Design the palm-side half of a robot thumb's root. Two halves meet on the thumb's mid-plane and enclose its drive.

Datum: the root pivot on the mid-plane; z toward the tip, x outward, y toward the palm.

- Root pivot: a bracket reaches y 5.85 over its bush flanges. A 3.96 mm shaft ends at y 7.95, with an M2.5 thread.
- Hub, at z 44: a 3.96 mm shaft ends at y 10.45, under a 16 mm cap. The next segment reaches y 8.6; it leans 6.5 degrees toward -x with the thumb open, and 50 with it bent.
- A 2 mm pin crosses at x -4.2, z 40.7.
- The drive runs from x 6.5, z 2.4 to x 6.9, z 41. Its barrel is 10 mm thick; its motor, 10.6 thick, reaches x -8.5. Wires leave there at z 16.
- A flat link lies between y 5.95 and 8.23, from x -12.3, z 0 to x 6.9, z 41.
- These places of drive and link hold with the thumb open. As it bends, the root turns 25 degrees on the bracket; the drive then runs from x 6.9, z -0.5 to x 7.1, z 46.5, and the link from x -11.2, z 5.1 to the same point.

The root is pulled lengthwise by up to 175 N. Indoors; 100 a year.

Drive and link can only go in sideways, so this half is an open tray, milled from solid 6061.

The deepest pocket goes to y 8.7. It clears the next segment's flanges by 0.1 mm and the link by 0.5, and leaves a 1.8 mm wall to the outer face at y 10.5. The outer edge on the +x side is rounded at 6 mm: 8 mm would thin this wall to 0.5 mm at z 42 and 0.3 mm at its upper end, too little for a thumb that gets knocked, where 6 mm leaves 1.3 and 1.1 mm. The back half mirrors this one, so its designer is asked for the same 6 mm. Shallower pockets, 3.3 and 5.95 mm deep, follow the barrel and the motor, so the metal stays thick where it can.

At the root pivot a boss 8.4 mm across comes in to y 5.95 to guide the bracket. The shaft sits 2 mm deep in it, and an M2.5 screw from outside clamps it, with its head in a 5 mm counterbore. The hub's shaft goes right through a 4 mm hole. Half the pull is 88 N, only 88 / (4 x 1.8) = 12 MPa there.

The inner side stays open up to z 21 to let the wires out. The outer edge on this side is rounded at 8 mm. The deepest pocket runs out through it below z 15 and again near z 45, so the wall tapers to a sharp edge there. Once milled, that edge must be blunted by 0.3 mm, to spare wires and fingers; the model below has it sharp. It stays a weak spot: a hard knock can bend it onto the link, 0.5 mm away. A 2.4 mm hole at x 8.5, z 35 admits oil.

The model, in CadQuery:

```python
"""Root front."""

import math
import cadquery as cq

PIN_FREE = 2.03
SIDE_GAP = 0.35  # between a tongue and each cheek of its fork; the bush's flange leaves 0.1 of it
CLEAR = {1.6: 1.8, 2: 2.2, 2.5: 2.7, 3: 3.4}
ACCESS_D = 2.4
SWING_T = 11.2
ROOT_L = 44
ROOT_ROWS = [(-7, -5.5, 12.2), (5, -9, 13.4), (19, -14, 14.1), (33, -19.5, 14.3), (42, -21.5, 14), (53, -21.5, 13)]  # z, x0, x1
ROOT_HALF, ROOT_EDGE, ROOT_ROOM, ROOT_BOSS = 10.5, 8, 8.7, 4.2
ROOT_OUTER_EDGE = 6  # on the +x side, where a rounder edge would thin the wall over the deepest pocket
ROOT_SHAFT = 4
ROOT_SEAT = 2
ROOT_HEAD = (5, 1.5)
OIL_HOLE, LEAD_GATE_Z = (8.5, 35), 21  # where the rounded edge begins, below the hub, over the front end of the cylinder's barrel; how far the inner side stands open for the lead
HUB_D = 16
BALL_ANCHOR = (-4.2, -3.3)


def belt(plane, *circles):
    """The wire of a band wrapped anticlockwise round circles (x, y, r); r < 0 is an inside corner, 0 a sharp one."""
    spans = []
    for (x0, y0, r0), (x1, y1, r1) in zip(circles, circles[1:] + circles[:1]):
        out = math.atan2(y1 - y0, x1 - x0) - math.acos((r0 - r1) / math.hypot(x1 - x0, y1 - y0))
        dx, dy = math.cos(out), math.sin(out)
        spans.append(((x0 + dx * r0, y0 + dy * r0), (x1 + dx * r1, y1 + dy * r1)))
    wire = plane.moveTo(*spans[0][0])
    for (_, b), (c, _), circle in zip(spans, spans[1:] + spans[:1], circles[1:] + circles[:1]):
        wire = wire.lineTo(*b)
        if circle[2]:
            wire = wire.tangentArcPoint(c, relative=False)
    return wire.close()


def outline(plane, *corners):
    """The wire through anticlockwise corners (x, y) or (x, y, radius)."""
    points, circles = [cq.Vector(c[0], c[1]) for c in corners], []
    for k, corner in enumerate(corners):
        before = (points[k - 1] - points[k]).normalized()
        after = (points[(k + 1) % len(points)] - points[k]).normalized()
        r = corner[2] if len(corner) > 2 else 0
        centre = points[k] + (before + after).normalized() * (r / math.sin(before.getAngle(after) / 2))
        circles.append((centre.x, centre.y, math.copysign(r, after.cross(before).z)))
    return belt(plane, *circles)


def rod(at, d, length=60):
    """A cylinder that runs from a point along +y."""
    return cq.Workplane("XZ", origin=at).circle(d / 2).extrude(-length)


def root_outline():
    return belt(
        cq.Workplane("XZ"),
        (0, 0, 6), (12, -1, 3), (16, ROOT_L - 4, 0), (10, ROOT_L - 1, 3),
        (0, ROOT_L, HUB_D / 2), (-13, ROOT_L - 1.5, 7), (-24, ROOT_L - 5, 0), (-24, 15, 0),
    )


def root_rooms():
    """Depth from the parting and corners of each pocket: for the cylinder's barrel, for its motor, and for link and middle segment."""
    mouth = [(14, ROOT_L + 12), (-26, ROOT_L + 12), (-26, ROOT_L + 5.6), (-15, ROOT_L - 3.2, 3)]
    return [
        (3.3, [(5, -12), (11.4, -12), (12.2, 6, 10), (12.5, ROOT_L + 12), (5, ROOT_L + 12)]),
        (SWING_T / 2 + SIDE_GAP, [(-20, -12), (10.8, -12), (11.4, 8, 10), (11.6, ROOT_L + 12), *mouth[1:], (-15, 31, 3), (-10.5, LEAD_GATE_Z, 0.8), (-20, LEAD_GATE_Z)]),
        (ROOT_ROOM, [(-20, -12), (7, -12), (9.2, 8, 10), (10.2, 30, 10), (10.2, ROOT_L + 12), *mouth[1:], (-14, 31, 3), (-9, 21, 3), (-9, 15, 0.5), (-20, 15)]),
    ]


def root_body():
    rows = [
        outline(
            cq.Workplane("XY", origin=(0, 0, z)),
            (x0, -2), (x1, -2), (x1, ROOT_HALF, ROOT_OUTER_EDGE), (x0, ROOT_HALF, ROOT_EDGE),
        ).val()
        for z, x0, x1 in ROOT_ROWS
    ]
    return cq.Workplane(obj=cq.Solid.makeLoft(rows))


inner = SWING_T / 2 + SIDE_GAP

half = root_body().intersect(root_outline().extrude(-(ROOT_HALF + 1)))
for depth, corners in root_rooms():
    half = half.cut(outline(cq.Workplane("XZ"), *corners).extrude(-depth))

result = (
    half.union(rod((0, inner, 0), 2 * ROOT_BOSS, ROOT_ROOM - inner))
    .cut(rod((0, inner, 0), ROOT_SHAFT, ROOT_SEAT))
    .cut(rod((0, 0, 0), CLEAR[2.5]))
    .cut(rod((0, ROOT_HALF - ROOT_HEAD[1], 0), ROOT_HEAD[0]))
    .cut(rod((0, 0, ROOT_L), ROOT_SHAFT))
    .cut(rod((OIL_HOLE[0], ROOT_ROOM - 1, OIL_HOLE[1]), ACCESS_D))
    .cut(rod((BALL_ANCHOR[0], 0, ROOT_L + BALL_ANCHOR[1]), PIN_FREE))
)
```
